Background: a truck's 730 kg battery is pushed out sideways onto a cart for changing. It rests on four rollers across the bay floor.

Requirements:
- The bay is 324.7 mm wide between its walls. Along each wall stands a 12.7 mm rail with open slots, 32.5 mm wide, that hold the rollers' bearings.
- The battery's steel tray is 310 mm wide. Its underside runs 7 mm above the rails.
- The roller's axis lies 19 mm below the tray.
- During a change the battery's centre of gravity passes over the rollers in turn. If the cart stands slightly low, the last roller carries the whole battery, 7.2 kN.
- Battery acid may drip. One change per shift.
- A fitter should be able to lift a roller out once the battery is gone.
- 600 a year.

The axis height sets the roller's diameter at 38.1 mm. To push 730 kg by hand it should run on ball bearings, and the 32.5 mm slots suit a 6002, 32 mm outside and 15 mm inside. It must be the sealed 6002-2RS, as acid and rinsing water would soon ruin an open one. One roller under the whole battery puts 3.6 kN on each bearing, above its static rating of 2.85 kN. The static safety factor is then 2.85 / 3.6 = 0.8. Slow rolling by hand, where smooth running matters little, needs only 0.5, so the 6002 will do, though it may come to run a little rough.

The roller is one piece, turned from C45 and zinc plated against rust. Acid eats zinc, so drips must be rinsed off. Its body is 297 mm long, which leaves 1 mm to each rail, and its edges are chamfered. A body under the whole battery sees about 54 MPa, little for C45, so a hollow roller with pressed ends would only add joints.

At each end a 19 mm shoulder holds the bearing's inner ring off the body. The 15 mm seat after it is a light press fit and has a chamfer to start the bearing. With the bearings on, the roller drops into the open slots and lifts out again without tools.

The model, in OpenSCAD:

```openscad
// Battery roller.

$fn = 96;

PLATE_13 = 12.7;
PLATE_19 = 19.05;
FRONT_WALL = 446.2;
REAR_WALL = 790;
BAY_FRONT = FRONT_WALL + PLATE_19;
ROLLER_D = 38.1;
ROLLER_BEARING = [15, 32, 9];
ROLLER_SEAT = (REAR_WALL - BAY_FRONT) / 2 - 2.5 - ROLLER_BEARING[2];

body = (REAR_WALL - BAY_FRONT) / 2 - PLATE_13 - 1;
d = ROLLER_BEARING[0] + 0.01;
tip = ROLLER_SEAT + ROLLER_BEARING[2] + 1;

// A body of revolution about z through the corners [diameter, z].
module turned(profile) {
    rotate_extrude()
        polygon([for (p = profile) [p[0] / 2, p[1]]]);
}

module roller() {
    end = [
        [ROLLER_D, body - 2], [ROLLER_D - 4, body],
        [19, body], [19, ROLLER_SEAT],
        [d, ROLLER_SEAT], [d, tip - 1],
        [d - 2, tip], [0, tip]
    ];
    turned(concat([for (i = [len(end) - 1 : -1 : 0]) [end[i][0], -end[i][1]]], end));
}

roller();
```
